This is the outer wall of a gantry truck, a box on two wheels. Positions run from the lower edge, midway between the axles.

The 25 mm axles lie at ±640, 85 up; each wheel carries 4 kN, shared with an inner wall. A folded strip closes the box: its outside runs at ±900 to 400 up, then at ±345 to 555 up, with radii of 20 at the shoulders and 12 at the step. A drive unit stands in the wall's plane between bulkheads with inner faces at ±140; its top is 226 up and must rise 45 to come out. Roller nuts at ±825, 15 to 35 up, need a spanner from outside. Cables cross at -765, 280 up. M5 cover screws sit 388 up at 0, ±450 and ±820, an M6 clamp at -175 and an M4 earth at -680, both 200 up.

Both trucks use it, one turned half round: 120 a year.

The strip gives the outline, so the choices are thickness and openings. S235 plate of 10 mm is laser-cut, welded in and painted; it is thick enough to tap for M4, M5 and M6 without nuts.

- **Drive opening.** It is 280 mm wide, flush with the bulkheads, and open at the bottom. At 330 mm high it leaves 59 mm over the raised drive. The 225 mm of wall above it carries at most 2 kN x 640 mm, about 15 MPa.
- **Axle holes.** They are reamed in line through both walls after welding, because welding would pull finished holes out of line.
- **Spanner windows.** Each is 90 x 95 mm and starts 25 mm up, so the lower edge stays whole. The M16 lock nut's hexagon ends about 29 up, under a round collar, and a flat spanner would grip only 4 mm of it; a socket on a ratchet goes in above the nut and down over the hexagon.
- **Cable windows.** An 80 mm square is cut at both ends; the cables use the one at -765.

CAD program (build123d, mm):

```python
"""Truck outer wall. x runs outward from the truck's middle, so the wall lies at x = 90 to 100; y runs along it and z up."""

import math
from build123d import *

RIGHT = (1, 0, 0)
LEFT = (-1, 0, 0)


def grid(xs, ys, zs):
    return [(x, y, z) for x in xs for y in ys for z in zs]


def pair(half, middle=0):
    return (middle - half, middle + half)


BED_H = 80
PAD_T = 20
PAD_TOP = BED_H + PAD_T
LEVELLER_T = 20
RAIL_H = 105
RAIL_Z = PAD_TOP + LEVELLER_T
RAIL_TOP = RAIL_Z + RAIL_H
TRUCK_Z, TRUCK_L, TRUCK_W, TRUCK_H, TRUCK_WALL = 280, 1800, 200, 400, 10
PEDESTAL_L = 690
PEDESTAL_H = 555
DECK_T = 8
DECK_R = 12
INSIDE = TRUCK_W / 2 - TRUCK_WALL
WHEEL_D = 280
AXLE_D = 25
WHEEL_YS = pair(640)
AXLE_Z = RAIL_TOP + WHEEL_D / 2 - TRUCK_Z
ROLLER_Y = 825
BAY = 140
CONSOLE_Y, CABLE_HOLE, CABLE_RUN_Z = -765, 80, 280
COVER_LIP_HOLES = grid([TRUCK_W / 2], (-820, -450, 0, 450, 820), [388])
CABLE_CLAMP = (TRUCK_W / 2, -175, 200)
TRUCK_EARTH = (TRUCK_W / 2, -680, 200)


def facing(spot, way):
    """A place whose +z points along way."""
    return Location(Plane(origin=spot, z_dir=way))


def bosses(spots, way, d, length, mode=Mode.ADD):
    with Locations(*(facing(spot, way) for spot in spots)):
        Cylinder(d / 2, length, align=(Align.CENTER, Align.CENTER, Align.MIN), mode=mode)


def holes(spots, way, d, depth):
    bosses(spots, way, d, depth, Mode.SUBTRACT)


def outline(corners):
    """A sketch through corners (u, v), or (u, v, radius) where they are rounded."""
    area = sum(a[0] * b[1] - b[0] * a[1] for a, b in zip(corners, [*corners[1:], corners[0]]))
    corners = list(corners if area > 0 else corners[::-1])
    points, bends = [Vector(c[:2]) for c in corners], []
    for before, corner, after, given in zip([points[-1], *points], points, [*points[1:], points[0]], corners):
        if len(given) > 2 and given[2]:
            a, b = (before - corner).normalized(), (after - corner).normalized()
            half = math.acos(a.dot(b)) / 2
            reach = given[2] / math.tan(half)
            bends.append([corner + a * reach, corner + (a + b).normalized() * given[2] * (1 / math.sin(half) - 1), corner + b * reach])
        else:
            bends.append([corner])
    edges = []
    for bend, following in zip(bends, [*bends[1:], bends[0]]):
        if len(bend) > 1:
            edges.append(Edge.make_three_point_arc(*bend))
        if (following[0] - bend[-1]).length > 1e-6:
            edges.append(Edge.make_line(bend[-1], following[0]))
    return Face(Wire(edges))


def oblong(u, v, radius=0):
    return outline([(u[0], v[0], radius), (u[1], v[0], radius), (u[1], v[1], radius), (u[0], v[1], radius)])


def rounded(path, left, right):
    """A path with the radius left at its left turns and right at its right turns."""
    turns = [(Vector(b) - Vector(a)).cross(Vector(c) - Vector(b)).Z for a, b, c in zip(path, path[1:], path[2:])]
    return [path[0], *((*p, left if turn > 0 else right) for p, turn in zip(path[1:], turns)), path[-1]]


def along_x(sketch, x, mode=Mode.ADD):
    extrude(Plane.YZ.offset(min(x)) * sketch, abs(x[1] - x[0]), dir=RIGHT, mode=mode)


DECK_PATH = [(TRUCK_L / 2, 0), (TRUCK_L / 2, TRUCK_H), (PEDESTAL_L / 2, TRUCK_H), (PEDESTAL_L / 2, PEDESTAL_H)]


def truck_wall(x):
    half = rounded(DECK_PATH, DECK_R + DECK_T, DECK_R)
    along_x(outline(half + [(-c[0], *c[1:]) for c in half[::-1]]), x)
    holes(grid([min(x)], WHEEL_YS, [AXLE_Z]), RIGHT, AXLE_D, TRUCK_WALL)


x = (INSIDE, TRUCK_W / 2)
with BuildPart() as wall:
    truck_wall(x)
    along_x(outline([(-BAY, 0), (BAY, 0), (BAY, 330, 30), (-BAY, 330, 30)]), x, Mode.SUBTRACT)
    for side in (1, -1):
        along_x(oblong(pair(45, side * ROLLER_Y), (25, 120), 15), x, Mode.SUBTRACT)  # for the spanner
        along_x(oblong(pair(CABLE_HOLE / 2, side * CONSOLE_Y), pair(CABLE_HOLE / 2, CABLE_RUN_Z), 10), x, Mode.SUBTRACT)
    holes(COVER_LIP_HOLES, LEFT, 5, TRUCK_WALL)
    holes([CABLE_CLAMP], LEFT, 6, TRUCK_WALL)
    holes([TRUCK_EARTH], LEFT, 4, TRUCK_WALL)

result = wall.part
```
